Two of a quadrotor's tracking markers stand on toy axles, and each axle needs a foot that keeps it clear of the propellers. Datum: the foot's fixing bolt, z = 0 on the surface below, mm.

- One M3 bolt at x = 0.
- Below, two 2.6 mm holes in line at x = −8 and x = 6; one foot stands on a plate only 1.6 thick. On the other the first hole is a slot along the line.
- Axle: cross-shaped, 4.8 across, 56 long, upright at x = 16, its lower end at z = 4. It is glued in and carries a marker of a few grams.
- The marker passes a propeller's tips by under 10, so the foot must not turn on its bolt.
- Rotors shake it at 80 to 140 Hz.
- Twenty a year.

A single bolt would let the foot swing into the propeller, so two 2.4 mm pegs fix its angle. In 2.6 mm holes 14 mm apart they allow at most about 0.8° of turn, some 0.2 mm at the axle. They are 1.4 mm long, so they do not come through the thinner plate, and their tips are chamfered to find the holes.

PA12 powder printing suits pegs and a deep socket on such a small part, with no supports to clean off. The foot is a bar 7.4 mm wide and 7.8 mm high, with a round hub at its end that rises to 16 mm. The hub's 5.1 mm bore holds the axle over 12 mm, which keeps it upright. It leaves 0.15 mm round the axle's arms for glue, and a small countersink leads the axle in. The wall round the bore is 1.15 mm, enough for a marker of a few grams.

The model, in CadQuery:

```python
"""Stalk foot."""

import cadquery as cq

M3_CLEAR = 3.4
LEAD_IN = 0.3
PITCH = 8
BEAM_W = 7.4
BEAM_T = 7.8
AXLE_SOCKET = 5.1
FOOT_H = 16
FOOT_FLOOR = 4
FOOT_PEGS = (-PITCH, 6)
FOOT_PEG_D = 2.4
FOOT_PEG_L = 1.4

beam = (
    cq.Workplane("XY")
    .moveTo(PITCH / 2, 0)
    .slot2D(3 * PITCH + BEAM_W, BEAM_W)
    .moveTo(0, 0)
    .circle(M3_CLEAR / 2)
    .extrude(BEAM_T)
)
post = cq.Workplane("XY").moveTo(2 * PITCH, 0).circle(BEAM_W / 2).extrude(FOOT_H)
pegs = (
    cq.Workplane("XY")
    .pushPoints([(x, 0) for x in FOOT_PEGS])
    .circle(FOOT_PEG_D / 2)
    .extrude(-FOOT_PEG_L)
)

foot = (
    beam.union(post)
    .faces(">Z")
    .workplane(centerOption="CenterOfMass")
    .cskHole(AXLE_SOCKET, AXLE_SOCKET + 2 * LEAD_IN, 90, depth=FOOT_H - FOOT_FLOOR)
    .union(pegs)
    .faces("<Z")
    .edges()
    .chamfer(LEAD_IN)
)

result = foot
```
